A 480 g drone stands on two skids, one on each side, on grass, gravel or smooth floors. Each skid lies in a plane that leans in 28° from the vertical. In that plane, u runs forward from the body's middle and v up the slope from the floor, in mm.
- Two blocks carry it, with flat seats from u = 17.5 to 37.5 and from −17.5 to −37.5, between v = 23.3 and 33.
- M3 screws go through at (±23, 27.5). Ledges on the blocks bear on its top edge at v = 33.
- The lower 3-inch propellers turn above it, on upright axes at u = 46 and −59, about 61 mm out from the body's middle. Seen from above, the screws lie outside their circles.
- In a hard landing each of its two feet takes 12 N straight up. On a slick floor nothing stops the feet from spreading.
- It should bend, not shatter, and slide over grass without digging in.
- The same piece should fit left and right.
- 400 a year.

Polypropylene bends a long way before it breaks, so the skid is routed from 3 mm sheet of it. One flat outline, turned over, serves the other side.

It is a closed frame: a rail against the blocks, two legs, and a runner 115 mm long, whose tips reach up to v = 8.2. An underside straight to both tips, with a radius of only 3 mm at the front corner and 1 mm at the rear, could dig into grass. So the underside rises 3.4 mm to each tip, starting at u = 41.5 in front and u = −54.5 behind, which still leaves the runner at least 4.8 mm deep up to the tips' rounded corners. The legs' bending grows with height, so they widen from 6.5 mm at the runner to 21 mm at the rail.

At the screws the moment is 12 × 27.5 × sin 28° = 155 N·mm. The section there, less the 3.2 mm hole, is (21 − 3.2) × 3²/6 = 26.7 mm³, so the stress is 5.8 MPa against a yield of about 30. A much harder drop can still leave a leg bent, which I accept in exchange for one that doesn't shatter.

The window's upper corners have an 8 mm radius where leg meets rail.

The model, in build123d:

```python
"""Skid. Lies flat: x along the body, y up the legs."""

from build123d import *

M3_CLEAR = 3.2
ROOT_Y = 33
SKID_T = 3
LEG_H, LEG_SCREW_H, RAIL_H = 33, 27.5, 8.5
LEG_OFFSET, SEAT_END = 10, 5.5  # the skid screws lie toward the middle, clear of the lower propellers
LEG_TOP_W, LEG_FOOT_W, LEG_RAKE, LEG_SHOULDER_H = 21, 6.5, 2, 26  # the legs widen with their bending moment
RUNNER_H, RUNNER_REAR, RUNNER_FRONT, TOE_H = 4.8, -61, 54, 8.2
TOE_L, TOE_RAMP, HEEL_RAMP = 3.5, 9, 3
TIP_RISE = TOE_H - RUNNER_H  # the underside rises to both tips, to slide over grass
BLOCK_W = 9
LEG_Y = (LEG_OFFSET - ROOT_Y, ROOT_Y - LEG_OFFSET)


def outline(corners):
    """A polygon of (x, y, radius) corners."""
    area = sum(a[0] * b[1] - b[0] * a[1] for a, b in zip(corners, corners[1:] + corners[:1]))
    with BuildSketch() as sketch:
        Polygon(*[c[:2] for c in corners[:: 1 if area > 0 else -1]], align=None)
        for x, y, radius in corners:
            if radius:
                fillet(sketch.vertices().sort_by_distance((x, y, 0))[0], radius)
    return sketch.sketch


rear, front, under_rail = -ROOT_Y - BLOCK_W / 2, LEG_Y[1] + SEAT_END, LEG_H - RAIL_H
corners = [(RUNNER_REAR, TIP_RISE, 1), (RUNNER_REAR + TOE_L + HEEL_RAMP, 0, 3), (RUNNER_FRONT - TOE_L - TOE_RAMP, 0, 3), (RUNNER_FRONT, TIP_RISE, 3), (RUNNER_FRONT, TOE_H, 1), (RUNNER_FRONT - TOE_L, TOE_H, 2), (RUNNER_FRONT - TOE_L - TOE_RAMP, RUNNER_H, 6),
           (front + LEG_RAKE, RUNNER_H, 5), (front, LEG_H, 2), (-front, LEG_H, 2), (rear, LEG_SHOULDER_H, 4), (rear - LEG_RAKE, RUNNER_H, 5),
           (RUNNER_REAR + TOE_L + HEEL_RAMP, RUNNER_H, 2), (RUNNER_REAR + TOE_L, TOE_H, 1.5), (RUNNER_REAR, TOE_H, 1)]
window = [(rear - LEG_RAKE + LEG_FOOT_W, RUNNER_H, 3), (front + LEG_RAKE - LEG_FOOT_W, RUNNER_H, 3), (front - LEG_TOP_W, under_rail, 8), (rear + LEG_TOP_W, under_rail, 8)]
with BuildPart() as skid:
    extrude(outline(corners), amount=SKID_T)
    extrude(outline(window), amount=SKID_T, mode=Mode.SUBTRACT)
    with Locations(*[(y, LEG_SCREW_H) for y in LEG_Y]):
        Hole(M3_CLEAR / 2)

result = skid.part
```
